- Closes the fan end of a small motor and holds the rotor's floating bearing, its seal and the fan guard.
- Datum: the end face of the motor housing on the shaft's axis; z toward the fan, in mm.
- Housing: bore 78, outside diameter 88.
- Bearing 28 x 8 at z = -2 to 6, with a wave washer behind it that works at 1.5 mm and 65 N. Seal 22 x 5 at z = 8.5 to 13.5.
- Four M5 screws at (±35, ±32) clamp the shield and the housing.
- A fan of 90 mm diameter turns from z = 18.
- The guard starts at z = 2. Its inner wall has a radius of 58, with flats 52.5 from the axis on two sides; one M5 screw at z = 9.5 on each of the other two.
- Cooling air leaves between guard and housing, where a 12 mm test finger must not enter.
- Painted surroundings, light hosing; 4,000 a year.

The air gap of a motor depends on how well this part centres the shaft. The spigot for the 78 mm bore with its shoulder, the bearing seat and the seal seat are therefore cut in one set-up. The rest, but for two tapped holes, stays as die cast in A380.

The bearing seat runs on to z = 7.5, which leaves 1.5 mm behind the bearing for the wave washer. The seal has its own smaller seat beyond, and the hub ends at z = 15, 3 mm short of the fan. Pockets thin the disc to 3.5 mm, and ribs run from the hub to each screw ear and guard lug.

The air outlet is a ring some 14 mm wide, and a finger would fit. I cast 24 radial vanes into it, 2.4 mm thick, so that nothing thicker than 8 mm passes. They end 1 mm or more before the guard. Two lugs reach out to the guard's wall and are tapped M5, 10 mm deep.

The part in build123d (millimetres):

```python
"""End shield."""

from math import atan2, cos, degrees, radians, tan
from build123d import *

DRAFT, BLEND = 1.5, 0.6
STOCK = 0.4  # on cast faces that are machined
TAP_PITCH = {4: 0.7, 5: 0.8, 6: 1.0}
CUT = Mode.SUBTRACT
SPIGOT_H = 3.5
SPIGOT_WALL = 3.5
BARREL_R, BARREL_END, REAR_BORE = 44, -164, 78
TIE_AT = (35, 32)
TIES = [(sx * TIE_AT[0], sz * TIE_AT[1]) for sx in (1, -1) for sz in (1, -1)]
EAR_D, EAR_H, EAR_BLEND, SHIELD_T, SHIELD_RIB, SHIELD_HUB_R, SHIELD_HUB_Z = 14, 8, 8, 4.5, 4, 17.5, (-4, 15)
VANE_ANGLES, VANE_T, VANE_GAP = (5.5, 16.5, 27.5, 56, 66.5, 77), 2.4, 1  # in each quarter of the air outlet; the slots stay under 8
FAN_BEARING, FAN_BEARING_Z, WAVE_H, FAN_SEAL, FAN_SEAL_Z = (12, 28, 8), -2, 1.5, (12, 22, 5), 8.5  # 6001 and DIN 3760
GUARD_Y = -166
GUARD_R = 60
GUARD_FLAT = 54.5
GUARD_WALL = 2
GUARD_DRAFT = 1
GUARD_SCREW_Y = -173.5
LUG_W = 9.4
LUG_IN = 43


def polygon(points, radius=0):
    with BuildSketch() as sketch:
        Polygon(*points, align=None)
        if radius:
            fillet(sketch.vertices(), radius)
    return sketch.sketch


def rectangle(x0, x1, y0, y1, radius=0):
    return polygon([(x0, y0), (x1, y0), (x1, y1), (x0, y1)], radius)


def drafted(sketch, z0, z1, angle=DRAFT, plane=Plane.XY, mode=Mode.ADD, blend=0):
    """Extrudes a sketch from z0 to z1 over a plane; it narrows toward z1, where blend rounds its edges."""
    for face in sketch.faces():
        solid = Solid.extrude(face, (0, 0, z1 - z0))
        if angle:
            solid = solid.draft(solid.faces().filter_by(Plane.XY, reverse=True), Plane.XY, angle if z1 > z0 else -angle)
        if blend:
            solid = solid.fillet(blend, solid.edges().group_by(Axis.Z)[-1 if z1 > z0 else 0])
        add(plane.offset(z0) * solid, mode=mode)


def revolved(points):
    return Solid.revolve(Face(Wire.make_polygon([(r, 0, z) for r, z in points])), 360, Axis.Z)


def turned(points, plane=Plane.XY, mode=Mode.ADD):
    """Revolves a half section of (radius, z) points about the plane's normal."""
    add(plane * revolved(points), mode=mode)


def round_boss(d, z0, z1, angle=DRAFT, plane=Plane.XY, mode=Mode.ADD):
    turned([(0, z0), (d / 2, z0), (d / 2 - abs(z1 - z0) * tan(radians(angle)), z1), (0, z1)], plane, mode)


def cored(d, z0, z1, angle=2, plane=Plane.XY):
    round_boss(d, z0, z1, angle, plane, CUT)


def bore(d, z0, z1, plane=Plane.XY, lead=0):
    """A plain hole from z0 to z1, with a lead-in chamfer at z0."""
    way = 1 if z1 > z0 else -1
    turned([(0, z0), (d / 2 + lead, z0), *([(d / 2, z0 + way * lead)] if lead else []), (d / 2, z1), (0, z1)], plane, CUT)


def drill_depth(d, depth):
    return depth + 2 * TAP_PITCH[d]


def tapped(d, depth, plane):
    """A blind tapped hole below the plane."""
    core, end = (d - TAP_PITCH[d]) / 2, -drill_depth(d, depth)
    turned([(0, 0), (d / 2, 0), (d / 2, -depth), (core, -depth), (core, end), (0, end - core * tan(radians(20)))], plane, CUT)


def facing(origin, normal):
    return Plane(origin=origin, z_dir=normal)


SHIELD_PARTING = 1
GUARD_SCREW_Z, LUG_TAP = BARREL_END - GUARD_SCREW_Y, 10
LUG_R = GUARD_R - GUARD_WALL + (BARREL_END - GUARD_Y - SHIELD_PARTING) * tan(radians(GUARD_DRAFT))
WAVE_SEAT, FAN_SEAL_STOP = FAN_BEARING_Z + FAN_BEARING[2] + WAVE_H, FAN_SEAL_Z + FAN_SEAL[2]


def end_shield_casting():
    """z = 0 is the end of the stator housing; z points to the fan."""
    spigot, lug_top = REAR_BORE / 2 + STOCK, GUARD_SCREW_Z + LUG_W / 2
    with BuildPart() as shield:
        with BuildSketch() as disc:
            Circle(BARREL_R)
            with Locations(*TIES):
                Circle(EAR_D / 2)
            fillet(disc.vertices(), EAR_BLEND)
        drafted(disc.sketch, SHIELD_PARTING, EAR_H, 2)
        turned([(BARREL_R, SHIELD_PARTING), (BARREL_R - 0.1, -STOCK), (spigot + 0.1, -STOCK), (spigot, -SPIGOT_H), (spigot - SPIGOT_WALL, -SPIGOT_H), (spigot - SPIGOT_WALL - 0.4, SHIELD_PARTING)])
        round_boss(2 * SHIELD_HUB_R + 0.4, SHIELD_PARTING, SHIELD_HUB_Z[0], 2)
        turned([(0, EAR_H), (SHIELD_HUB_R + 0.1, EAR_H), (SHIELD_HUB_R, WAVE_SEAT + 3), (SHIELD_HUB_R - 3, SHIELD_HUB_Z[1]), (0, SHIELD_HUB_Z[1])])
        # pockets leave a rim, and a rib from each ear and each lug to the hub
        with BuildSketch() as pockets:
            Circle(BARREL_R - SHIELD_RIB)
            Circle(SHIELD_HUB_R + 0.3, mode=CUT)
            for x, y in [*TIES[:2], (0, 1)]:
                Rectangle(2 * BARREL_R, SHIELD_RIB, rotation=degrees(atan2(y, x)), mode=CUT)
            fillet(pockets.vertices(), 2.5)
        drafted(pockets.sketch, EAR_H, SHIELD_T, 3, mode=CUT, blend=BLEND)
        with Locations(*TIES):
            cored(5.7, EAR_H, SHIELD_PARTING)
        with BuildSketch() as lugs:
            Circle(LUG_R)
            Rectangle(LUG_W, 3 * GUARD_R, mode=Mode.INTERSECT)
            Rectangle(2 * LUG_W, 2 * LUG_IN - 2, mode=CUT)
        drafted(lugs.sketch, SHIELD_PARTING, lug_top, GUARD_DRAFT)
        # vanes split the air outlet into slots that no finger passes
        for angle in VANE_ANGLES:
            reach = min(GUARD_R - GUARD_WALL, (GUARD_FLAT - GUARD_WALL) / cos(radians(angle)) - 0.5) - VANE_GAP
            with Locations(*[Rot(0, 0, turn) for turn in (angle, 180 - angle, 180 + angle, -angle)]):
                drafted(rectangle(BARREL_R - 2, reach, -VANE_T / 2, VANE_T / 2, 0.8), SHIELD_PARTING, EAR_H - 0.5, 2)
        cored(FAN_BEARING[1] - 2 * STOCK, SHIELD_HUB_Z[0], WAVE_SEAT - STOCK)
        cored(FAN_SEAL[1] - 2 * STOCK, WAVE_SEAT - STOCK, FAN_SEAL_STOP - STOCK)
        cored(FAN_SEAL[0] + 4, FAN_SEAL_STOP - STOCK, SHIELD_HUB_Z[1])
    return shield.part


spigot = REAR_BORE / 2 - 0.02
with BuildPart() as shield:
    add(end_shield_casting())
    turned([(spigot, 0), (BARREL_R + 1, 0), (BARREL_R + 1, -SPIGOT_H), (spigot - 0.5, -SPIGOT_H), (spigot, -SPIGOT_H + 0.5)], mode=CUT)
    bore(FAN_BEARING[1], SHIELD_HUB_Z[0], WAVE_SEAT, lead=0.5)
    bore(FAN_SEAL[1], WAVE_SEAT, FAN_SEAL_STOP, lead=0.3)
    for side in (1, -1):
        tapped(5, LUG_TAP, facing((0, side * (GUARD_R - GUARD_WALL), GUARD_SCREW_Z), (0, side, 0)))

result = shield.part
```
